Design the floor on which a robot's energy chain slides. Origin on the robot's vertical axis, x forward, y left; underside level with its seat.

- Base: a 512 mm round foot and a 264 mm tunnel straight back.
- Supports below: M6 threads at (408, ±17), (±17, 408) and (±17, −408).
- Chain, 36 mm thick: its outer run follows a 647 mm radius about (−52, −48), from −7° back to −138°. A 3 mm wall, inner face at 672 mm, gets welded along it, and another at 318 mm about the robot's axis, up to 138° either way. On the left the chain stays within 440 mm of the axis. The robot carries its moving end, level with the floor's top, to (−404, 101) at full left and (−478, −217) at full right.
- Chain anchor: two M6 screws from below at (592, −100) and (593, −81).
- Guide pegs, M6: (419, 169) and (−191, 410).
- Five lines, up to 14 mm thick, rise at (579, −26).

Load under 5 kg. Nothing may catch the chain. 1,500 a year.

The load is small and the outline is odd, so one flat laser-cut sheet does it. I take 5 mm S235, which welds to the walls and is thick enough to sink an M6 countersunk head, about 3.4 mm deep. The six fixing screws then lie flush, and the chain slides over them.

The middle opening has a 268 mm radius, 12 mm clear of the foot. It runs out to the rear as a 280 mm slot, 8 mm clear of the tunnel on each side, so the base can be set down through it. On the right the edge follows the chain's own centre at 681 mm, which leaves 6 mm outside the wall for its weld. On the left the sheet stops at y = 445, since the chain never goes beyond 440.

At full turn the chain runs out past the sheet's rear edges, with about 170 mm of its length on the left and 110 mm on the right. A link that hangs even slightly low would strike a square edge on its way back, and the sheet would catch the chain. Both rear edges therefore have a 3 mm bevel at 45° along the top, which lifts any link that hangs less than 3 mm low back onto the sheet.

The lines come up through a 70 mm hole, wide enough to pass them with their end fittings one by one. A bare cut edge would chafe them, so both its rims are rounded to a smooth 2 mm radius after cutting. Push-on edge trim has no room, as the outer wall stands only 6 mm from the hole. Anchor and pegs get plain 6.6 mm holes. Six spare countersunk holes are cut as well.

The model, in CadQuery:

```python
"""Tray."""

from math import cos, radians, sin
import cadquery as cq


def polar(radius, angle, about=(0, 0)):
    return about[0] + radius * cos(radians(angle)), about[1] + radius * sin(radians(angle))


def ring(pcd, angles, about=(0, 0)):
    return [polar(pcd / 2, angle, about) for angle in angles]


CLEAR = {3: 3.4, 4: 4.5, 5: 5.5, 6: 6.6, 8: 9, 10: 11, 12: 13.5, 16: 17.5}
SUNK_HEAD = 2.24
PEDESTAL_FLATS = 580
LUG_ANGLES = (0, 90, 270)
LUG_HOLES = [(118, -17), (118, 17)]
TRAY_RADIUS, TRAY_HOLE, TRAY_THICK, TRAY_SIDE, TRAY_BACK, TRAY_GAP = 625, 268, 5, 445, -330, 140
OUTER_WALL = (672, -138, 4)
WALL_CENTRE, WALL_RIM = (-52, -48), 9  # the outer wall stands off centre, so that the trough widens toward the rear
TRAY_BLANKS = [(520, 120), (470, 120), (480, -180), (430, -180), (325, 285), (-205, 320)]  # spare holes, each shut by a flush screw
PEGS_AT = ring(904, (22, 115))
CHAIN_OUTER = 647
CHAIN_START = -7
TOW_TOE = 3
REAR_BEVEL, INLET_ROUND = 3, 2  # the bevel lifts links that hang low; the round rims spare the lines

TRAY_SUNK = [polar(y, angle + 90, polar(PEDESTAL_FLATS / 2 + x, angle)) for angle in LUG_ANGLES for x, y in LUG_HOLES]  # the chain slides over these heads
FIXED_END = polar(CHAIN_OUTER, CHAIN_START, WALL_CENTRE)
FIXED_END_THREADS = [polar(along, CHAIN_START + 90 + TOW_TOE, FIXED_END) for along in (27, 46)]
TRAY_INLET = polar(CHAIN_OUTER - 16, 2, WALL_CENTRE)

far = 2 * TRAY_RADIUS
tip = polar(OUTER_WALL[0] + WALL_RIM + 1, OUTER_WALL[1] - 1, WALL_CENTRE)
cutaway = (
    cq.Workplane("XY")
    .polyline([(far, TRAY_SIDE), (far, far), (-far, far), (-far, tip[1]), tip, (TRAY_BACK, -TRAY_GAP), (0, -TRAY_GAP), (0, TRAY_GAP),
               (TRAY_BACK, TRAY_GAP), (TRAY_BACK, TRAY_SIDE)])
    .close()
    .extrude(TRAY_THICK)
)
tray = (
    cq.Workplane("XY")
    .circle(TRAY_RADIUS)
    .extrude(TRAY_THICK)
    .union(cq.Workplane("XY").center(*WALL_CENTRE).circle(OUTER_WALL[0] + WALL_RIM).extrude(TRAY_THICK))
    .cut(cq.Workplane("XY").circle(TRAY_HOLE).extrude(TRAY_THICK))
    .cut(cutaway)
    .edges("|Z")
    .edges(cq.selectors.BoxSelector((TRAY_BACK - 1, -TRAY_GAP - 1, -1), (TRAY_BACK + 1, TRAY_SIDE + 1, TRAY_THICK + 1)))
    .fillet(5)
)

rear_edges = sorted(tray.faces(">Z").edges("%LINE").vals(), key=lambda e: e.Center().x)[:2]
for edge in rear_edges:  # the two rear edges, over which the chain comes back
    across = cq.Plane(origin=edge.positionAt(0.5), xDir=(0, 0, 1), normal=edge.tangentAt(0.5))
    tray = tray.cut(cq.Workplane(across).polygon(4, 2 * REAR_BEVEL).extrude(edge.Length() / 2 + 10, both=True))

result = (
    tray.faces(">Z")
    .workplane(origin=(0, 0, TRAY_THICK))
    .pushPoints(TRAY_SUNK + TRAY_BLANKS)
    .cskHole(CLEAR[6], round(SUNK_HEAD * 6, 2), 90)
    .pushPoints(FIXED_END_THREADS + PEGS_AT)
    .hole(CLEAR[6])
    .pushPoints([TRAY_INLET])
    .hole(70)
    .edges("%CIRCLE")
    .edges(cq.selectors.BoxSelector((TRAY_INLET[0] - 1, TRAY_INLET[1] - 1, -1), (TRAY_INLET[0] + 1, TRAY_INLET[1] + 1, TRAY_THICK + 1)))
    .fillet(INLET_ROUND)  # both rims of the lines' hole
)
```
